The gearhead's output shaft must carry a pinion at full radial load all its life, so its bearings are preloaded against each other. Your part is that shaft with the cage for three planets. Datum: back of the rear bearing, heights toward the output.

- Rear: angular contact bearing, bore 50, from 0 to 7 mm. It has to go on from the output end, before the planets.
- Front: taper roller bearing, bore 30, from 29 to 41 mm. A collar, M28 x 1 and 6.5 mm high, presses its cone backward.
- Shaft end: 22 mm from 48 to 88 mm, keyway 6 wide, M8 end thread.
- Planets: 23.2 mm across, 13 wide, from 8.5 to 21.5 mm, on a 36 mm circle, with 0.5 mm for a washer each side; pins 9.55 x 24 mm.
- Sun: enters from behind on a 21 mm nose, and ends at 22.5 mm.
- Room for the cage: the housing's shoulder stands at 26.5 mm, and the first stage's carrier ends at -2 mm; keep 0.5 mm from both.

Loads: 75 N m, 225 at a stop, and 2,400 N at mid-shaft. 3,000 a year.

The rear bearing decides the cage. It must pass over from the front, so the cage is ground to 50.01 mm over its whole 26 mm length and ends in a 53 mm lip, 1.5 mm thick, which takes the preload.

The front journal starts 3 mm behind the cone, so the collar can draw the cone up without it touching the cage. A 2 mm relief of 26.4 mm diameter ends the M28 x 1 thread under the cone's edge, so the collar reaches the cone before it runs out of thread.

The part is forged from 42CrMo4, turned, milled and ground. The windows are 14 mm long and 27 wide, and the rear opening of 22 mm clears the sun's nose. The pins go in from behind to a vented 1 mm floor and are staked.

The shaft's root stands on a floor only 3 mm thick, and its strength under 2,400 N must be tested.

The model, in build123d:

```python
"""Carrier C. z = 0 is the root of the front journal, 26 mm in front of the back of the rear bearing; +Z points to the output."""

import math
from collections import namedtuple
from types import SimpleNamespace as Sizes
from build123d import *

EDGE, LEAD = 0.3, 0.5  # broken edge, lead-in chamfer
FILLET = 0.5  # at the root of an output shaft
SPIGOT_PLAY = 0.02
SEAT_PLAY = 0.01  # H6 round the carriers' ball bearings: a carrier slides home by hand, turned until its teeth find the mesh
SHAFT_PLAY = 0.025
JOURNAL = 0.01
PIN_PRESS = 0.015
SPIGOT = 1.5
GAP = 0.5
PITCH = {3: 0.5, 4: 0.7, 5: 0.8, 6: 1, 8: 1.25}
FINE = 1  # pitch of collars and plugs
STAKE = Sizes(sunk=1, thick=0.5, width=2, reach=0.8)  # a planet pin ends so far inside the cage, and two lugs are staked over it
REAMER_SHORT = 0.5
SUN, PLANET, RING, PLANETS = 18, 27, 72, 3
NEEDLE_PLAY = 0.005
REAR_WALL = 8
LIP = 1.5
SUN_SEAT = REAR_WALL - GAP  # the sun is wider than its planets
Ring = namedtuple("Ring", "bore outer width")
BEARINGS = {
    "6004": Ring(20, 42, 12), "6006": Ring(30, 55, 13), "6807": Ring(35, 47, 7), "6810": Ring(50, 65, 7),
    "6903": Ring(17, 30, 7), "6904": Ring(20, 37, 9), "6905": Ring(25, 42, 9), "7202": Ring(15, 35, 11),
    "71807": Ring(35, 47, 7), "71810": Ring(50, 65, 7), "71908": Ring(40, 62, 12), "32906": Ring(30, 47, 12), "32006": Ring(30, 55, 17)}
SMALL = Sizes(  # the kit of B and D
    name="small", module=0.6, face=10, pin=5.6, pin_length=21.5, needle=2.5, vent=3, washer=13, shank=8, shank_length=10, sun_press=0.035,
    cage=38, front_wall=3.5, opening=17, nose=16, window=20, window_radius=2.5, window_floor=4,
    rear="6807", relief=45.2, screw=3, circle=54, torque=27, radial=1200,
    hub="small", bearing="6904", seal=Ring(24, 32, 5), seal_sunk=3, motor_shaft=14, motor_depth=28, sleeve=17, neck=47, neck_end=26,
    clamp=31, clamp_width=10, clamp_at=5, clamp_offset=11.5, clamp_seat=4.5, clamp_thread=4, clamp_screw=12, adapter_screw=10, balance=4,
    adapter_circle=41, adapter_bore=35.5, adapter_web=3.5, plug=8, plug_key=4)
SLIM = Sizes(**vars(SMALL) | dict(  # A has the same gears, and an input for an 8 mm motor shaft
    hub="A", bearing="6903", seal=Ring(20, 30, 5), seal_sunk=2, motor_shaft=8, motor_depth=23, sleeve=11, neck_end=22.5,
    clamp=25, clamp_width=8, clamp_offset=9, clamp_thread=3, clamp_screw=10, balance=3, adapter_bore=33))
LARGE = Sizes(  # the kit of C, E and F
    name="large", module=0.8, face=13, pin=9.55, pin_length=24, needle=2, vent=4, washer=16, shank=12, shank_length=12, sun_press=0.048,
    cage=53, front_wall=4, opening=22, nose=21, window=27, window_radius=3.3, window_floor=5,
    rear="6810", relief=60.5, screw=4, circle=72, torque=75, radial=2400,
    hub="large", bearing="6905", seal=Ring(30, 40, 5), seal_sunk=0, motor_shaft=19, motor_depth=31, sleeve=22, neck=63, neck_end=23,
    clamp=37, clamp_width=11, clamp_at=9.5, clamp_offset=14, clamp_seat=6, clamp_thread=4, clamp_screw=12, adapter_screw=12, balance=4.5,
    adapter_circle=51, adapter_bore=42, adapter_web=4, plug=10, plug_key=5)
for kit in (SMALL, SLIM, LARGE):
    kit.orbit = kit.module * (SUN + PLANET) / 2
    kit.window_top = REAR_WALL + kit.face + 2 * GAP  # these two from the back of the carrier's rear bearing
    kit.top = kit.window_top + kit.front_wall
    kit.sun_width = kit.window_top + GAP - SUN_SEAT
    kit.ring_tip, kit.ring_root = round(kit.module * (RING - 1.7), 1), kit.module * (RING + 2.5)
    kit.ring_mouth = kit.ring_root + 0.2
    kit.planet_bore = kit.pin + 2 * kit.needle + NEEDLE_PLAY
    kit.spigot = BEARINGS[kit.rear].outer + SEAT_PLAY - SPIGOT_PLAY
    kit.motor_bore = kit.motor_shaft + SHAFT_PLAY
Shaft = namedtuple("Shaft", "d key key_depth key_short thread thread_depth")  # keyways to DIN 6885
SHAFT_16, SHAFT_22 = Shaft(16, 5, 3, 3, 5, 12.5), Shaft(22, 6, 3.5, 4, 8, 19)
Flange = namedtuple("Flange", "square corners thick")
Adapter = namedtuple("Adapter", "square corners thick pilot pilot_depth cavity circle thread plug_offset screw_angle overlap", defaults=[3])
A = Sizes(name="A", kit=SLIM, shaft=SHAFT_16, tip=36, shoulder=8, nose=44, top=7, pilot=52, pilot_height=5,
          rim=70, rim_length=14, waist=60, cone=(-29, -31), body=63, circle=62, fixing=5,
          seal=Ring(17, 30, 5), front="6004", shim=Ring(30, 42, 0.3), seat=1, rear="6807", datum=-35, spigot=2.5, stage=24, stage_body=63, lines=[6],
          band=52, flute=6.35,  # the cover's neck, fluted for the heads of the body screws
          adapter=Adapter(52, 68, 15, 30, 3, 33, 46, 4, 9.5, 0, 2.5), bush=0)
C = Sizes(name="C", kit=LARGE, shaft=SHAFT_22, tip=62, shoulder=22, nose=63, top=21, pilot=64, pilot_height=6,
          flange=Flange(72, 97, 7), waist=68, cone=(-12, -17), body=79, circle=85, fixing=6,
          seal=Ring(50, 58, 5), front="32906", seat=15, rear="71810", datum=-26, spigot=SPIGOT, thread=28, collar_circle=40, collar_angle=0,
          stage=28, stage_body=87, stage_cone=(8.5, 12.5), lines=[],
          adapter=Adapter(73, 93, 27, 60, 4, 56, 75, 5, 15, 45, 2.5), bush=14)
D = Sizes(name="D", kit=SMALL, tip=24, shoulder=19.5, nose=71, top=18.5, pilot=72, pilot_height=10,
          rim=95, rim_length=5.5, back_pilot=14, body=70, circle=87, fixing=4, screw_circle=62,
          hub=50, recess=25, recess_depth=6, hub_circle=40, hub_thread=5, hub_depth=7.5,
          seal=Ring(56, 66, 5), front="71908", seat=13, rear="71807", datum=-21.5, spigot=SPIGOT, stage=0,
          adapter=Adapter(72, 94, 20, 50, 5, 44, 70, 4, 11.5, 0, 5), bush=0)
E = Sizes(name="E", kit=LARGE, shaft=SHAFT_22, tip=46, shoulder=10, nose=59, top=9, pilot=68, pilot_height=7,
          rim=90, rim_length=21, waist=86, cone=(-35.5, -37.5), body=89, circle=80, fixing=6,
          seal=Ring(25, 38, 5), front="6006", shim=Ring(45, 55, 0.3), seat=3, rear="6810", datum=-37, spigot=SPIGOT, stage=28, stage_body=89, lines=[8, 18],
          adapter=Adapter(80, 106, 25, 70, 6, 66, 90, 5, 11.5, 45), bush=0)
F = Sizes(name="F", kit=LARGE, shaft=SHAFT_22, tip=56, shoulder=20, nose=68, top=18, pilot=70, pilot_height=6.5,
          flange=Flange(75, 98, 7), waist=73, cone=(-24, -27), body=79, circle=85, fixing=6,
          seal=Ring(42, 62, 7), front="32006", seat=11, rear="71810", datum=-35, spigot=SPIGOT, thread=30, collar_circle=36, collar_angle=27,
          stage=44, stage_body=89, stage_cone=(11, 17.5), lines=[31.5],
          adapter=Adapter(90, 118, 25, 70, 6, 66, 90, 5, 14, 45), bush=0)
RETAINER = Sizes(d=39, web=2, tail=2, screw=3, screws=6, screw_length=8)
C.length = C.stage - C.datum + SPIGOT + LARGE.neck_end - C.adapter.overlap + C.adapter.thick


def polar(r, angle):
    return r * math.cos(math.radians(angle)), r * math.sin(math.radians(angle))


def outline(outside, inside=()):
    """Half section (r, z) from corners (diameter, z[, chamfer]) listed front to back. Square outer corners are broken."""
    inside = inside or [(0, outside[0][1]), (0, outside[-1][1])]
    corners = [(c[0] / 2, c[1], c[2] if len(c) > 2 else EDGE) for c in [*outside, *reversed(inside)]]
    corners = [c for c, before in zip(corners, corners[-1:] + corners) if math.dist(c[:2], before[:2]) > 1e-6]
    points = []
    for before, (r, z, size), after in zip(corners[-1:] + corners, corners, corners[1:] + corners[:1]):
        a, b = (Vector(p[0] - r, p[1] - z).normalized() for p in (before, after))
        if r and size and a.cross(b).Z > 0.999:
            points += [(r + way.X * size, z + way.Y * size) for way in (a, b)]
        elif abs(a.cross(b).Z) > 1e-6:
            points.append((r, z))
    return points


def half_section(points):
    with BuildSketch(Plane.XZ) as section:
        with BuildLine():
            Polyline(*points, close=True)
        make_face()
    return section.sketch


Holes = namedtuple("Holes", "name kind d depth places way through mouth pitch", defaults=(False, 0, 0))
FORWARD, BACK = (0, 0, 1), (0, 0, -1)


def circle_of(d, count, z, start=0):
    return [(*polar(d / 2, start + 360 * k / count), z) for k in range(count)]


def pilot_hole(holes):
    """Diameter and full depth of what is drilled first."""
    if holes.kind == "tap":
        pitch = holes.pitch or PITCH[holes.d]
        return round(holes.d - pitch + 0.01, 1), holes.depth + 2 * pitch
    if holes.kind == "ream":
        return round(holes.d - 0.2, 1), holes.depth + 0.6
    if holes.kind == "seat":
        return round(holes.d - 0.15, 1), holes.depth
    return holes.d, holes.depth


def cut_holes(*patterns):
    for holes in patterns:
        r, (drill, deep) = holes.d / 2, pilot_hole(holes)
        points = [(0, 0), *([(holes.mouth / 2, 0), (r, holes.mouth / 2 - r)] if holes.mouth else [(r, 0)]), (r, holes.depth)]
        if holes.through or holes.kind == "flat":
            points.append((0, holes.depth))
        elif holes.kind == "seat":
            points[-1:] = [(r, deep - REAMER_SHORT), (drill / 2, deep - REAMER_SHORT), (drill / 2, deep), (0, deep)]
        else:
            points += [(drill / 2, holes.depth), (drill / 2, deep)] * (deep > holes.depth) + [(0, deep + drill / 2 * math.tan(math.radians(20)))]
        with BuildPart(mode=Mode.PRIVATE) as hole:
            revolve(half_section(points), Axis.Z)
        add([Plane(at, z_dir=holes.way) * hole.part for at in holes.places], mode=Mode.SUBTRACT)


def tapped(name, d, depth, places, way):
    return Holes(name, "tap", d, depth, places, way, mouth=d + 0.3)


def carrier_end(u):
    return u.datum - {"C": LIP, "F": LIP, "D": RETAINER.tail}.get(u.name, 0)


def shaft_root(u):
    """Where the front journal rises from the cage. A taper cone stands clear of it, so that the collar can draw it up."""
    return u.datum + u.kit.top if u in (C, F) else u.seat - BEARINGS[u.front].width


def carrier_section(u):
    kit, front, rear = u.kit, BEARINGS[u.front], BEARINGS[u.rear]
    journal, back, root = front.bore + JOURNAL, rear.bore + JOURNAL, shaft_root(u)
    inside = [(0, u.tip)]
    if u is D:
        step = u.datum + rear.width + EDGE  # clear of the rear bearing, which the retainer draws up
        outside = [(u.hub, u.tip, LEAD), (u.hub, u.shoulder), (u.seal.bore, u.shoulder, LEAD), (u.seal.bore, u.seat + GAP), (front.bore + 6, u.seat + GAP),
                   (front.bore + 6, u.seat, 0), (journal, u.seat), (journal, root - GAP, LEAD), (kit.cage, root - GAP), (kit.cage, step), (back, step), (back, carrier_end(u))]
        inside = [(u.recess, u.tip, LEAD), (u.recess, u.tip - u.recess_depth), (0, u.tip - u.recess_depth)]
    elif u in (C, F):
        relief = [(u.thread, u.seat, 0), (u.thread - 1.6, u.seat), (u.thread - 1.6, u.seat - 2 * FINE), (journal, u.seat - 2 * FINE)]
        outside = [(u.shaft.d, u.tip, LEAD), (u.shaft.d, u.shoulder), (u.thread, u.shoulder, 0.7), *relief, (journal, root),
                   (back, root, LEAD), (back, u.datum), (kit.cage, u.datum), (kit.cage, u.datum - LIP)]
    else:
        boss = front.bore + (5 if u is E else 3.5)
        outside = [(u.shaft.d, u.tip, LEAD), (u.shaft.d, u.shoulder + (u is A)), (u.seal.bore, u.shoulder), (u.seal.bore, u.seat + 2), (journal, u.seat + GAP),
                   (journal, root), (boss, root, 0), (boss, root - GAP),
                   (kit.cage, root - GAP), (kit.cage, u.datum + rear.width), (back, u.datum + rear.width), (back, u.datum, LEAD)]
    floor = u.datum + kit.window_top + 1
    return outline(outside, [*inside, (0, floor), (kit.opening - 2 * LEAD, floor), (kit.opening, floor - LEAD), (kit.opening, carrier_end(u))])


def pin_back(kit, way):
    """From the datum to the back of a pin that is pressed in that way."""
    return STAKE.sunk if way == FORWARD else kit.top - STAKE.sunk - kit.pin_length


def pin_holes(kit, datum, face, way):
    """A pin is pressed in from `face` until it stands on the floor."""
    floor = datum + pin_back(kit, way) + kit.pin_length * (way == FORWARD)
    return Holes("planet pins", "seat", kit.pin - PIN_PRESS, abs(floor - face), circle_of(2 * kit.orbit, PLANETS, face), way, mouth=kit.pin + 0.4)


def vent_holes(kit, start, end):
    """Through the floors: they let out air and grease, and take a drift."""
    return Holes("vents", "drill", kit.vent, end - start, circle_of(2 * kit.orbit, PLANETS, start), FORWARD, True)


def retainer_screws(z):
    return circle_of(2 * D.kit.orbit, RETAINER.screws, z, 180 / RETAINER.screws)


def carrier_holes(u):
    """The first two are cut from the back."""
    pins = pin_holes(u.kit, u.datum, carrier_end(u), FORWARD)
    if u is not D:
        return [pins, vent_holes(u.kit, carrier_end(u) + pins.depth, shaft_root(u)),
                Holes("end thread", "tap", u.shaft.thread, u.shaft.thread_depth, [(0, 0, u.tip)], BACK, mouth=u.shaft.thread + 1.5)]
    return [pins, tapped("retainer screws", RETAINER.screw, RETAINER.screw_length - RETAINER.web + 1, retainer_screws(carrier_end(u)), FORWARD),
            tapped("flange holes", u.hub_thread, u.hub_depth, circle_of(u.hub_circle, 8, u.tip, 22.5), BACK),
            Holes("flange dowel", "ream", u.hub_thread, u.recess_depth, circle_of(u.hub_circle, 1, u.tip), BACK, mouth=u.hub_thread + 0.4),
            Holes("centre", "drill", 2, 3, [(0, 0, u.tip - u.recess_depth)], BACK, mouth=5)]


def cut_windows(kit, datum):
    for k in range(PLANETS):
        out = Vector(polar(1, 360 * k / PLANETS))
        with BuildSketch(Plane(out * kit.window_floor + (0, 0, datum + (REAR_WALL + kit.window_top) / 2), FORWARD, out)) as window:
            RectangleRounded(kit.window_top - REAR_WALL, kit.window, kit.window_radius)
        extrude(window.sketch, kit.cage / 2, mode=Mode.SUBTRACT)


def stake(kit, pins):
    """A punch shears two lugs from the rim of each hole down onto the pin."""
    r, dent = pins.d / 2, pins.depth - kit.pin_length - STAKE.thick
    mouths = [Plane(at, (*at[:2], 0), pins.way) for at in pins.places]
    with BuildSketch(*mouths) as dents:
        Circle(r + STAKE.reach * STAKE.thick / dent)
        Rectangle(STAKE.width, 2 * pins.d, mode=Mode.INTERSECT)
    extrude(dents.sketch, dent, dir=pins.way, mode=Mode.SUBTRACT)
    with BuildSketch(*[mouth.offset(dent) for mouth in mouths]) as lugs:
        Rectangle(STAKE.width, pins.mouth)
        Circle(r - STAKE.reach, mode=Mode.SUBTRACT)
    extrude(lugs.sketch, STAKE.thick, dir=pins.way)


u = C
staked = True

with BuildPart() as body:
    revolve(half_section(carrier_section(u)), Axis.Z)
    if u is not D:
        fillet(body.edges().filter_by(GeomType.CIRCLE).filter_by(lambda e: abs(e.arc_center.Z - shaft_root(u)) < 1e-6).sort_by(SortBy.RADIUS)[0], FILLET)
    cut_windows(u.kit, u.datum)
    cut_holes(*carrier_holes(u))
    if u is not D:
        with BuildSketch(Plane.YZ.offset(u.shaft.d / 2)):
            SlotCenterPoint((0, u.tip), (0, u.shoulder + u.shaft.key_short + u.shaft.key / 2), u.shaft.key)
        extrude(amount=-u.shaft.key_depth, mode=Mode.SUBTRACT)
    if staked:
        stake(u.kit, carrier_holes(u)[0])

result = body.part
```
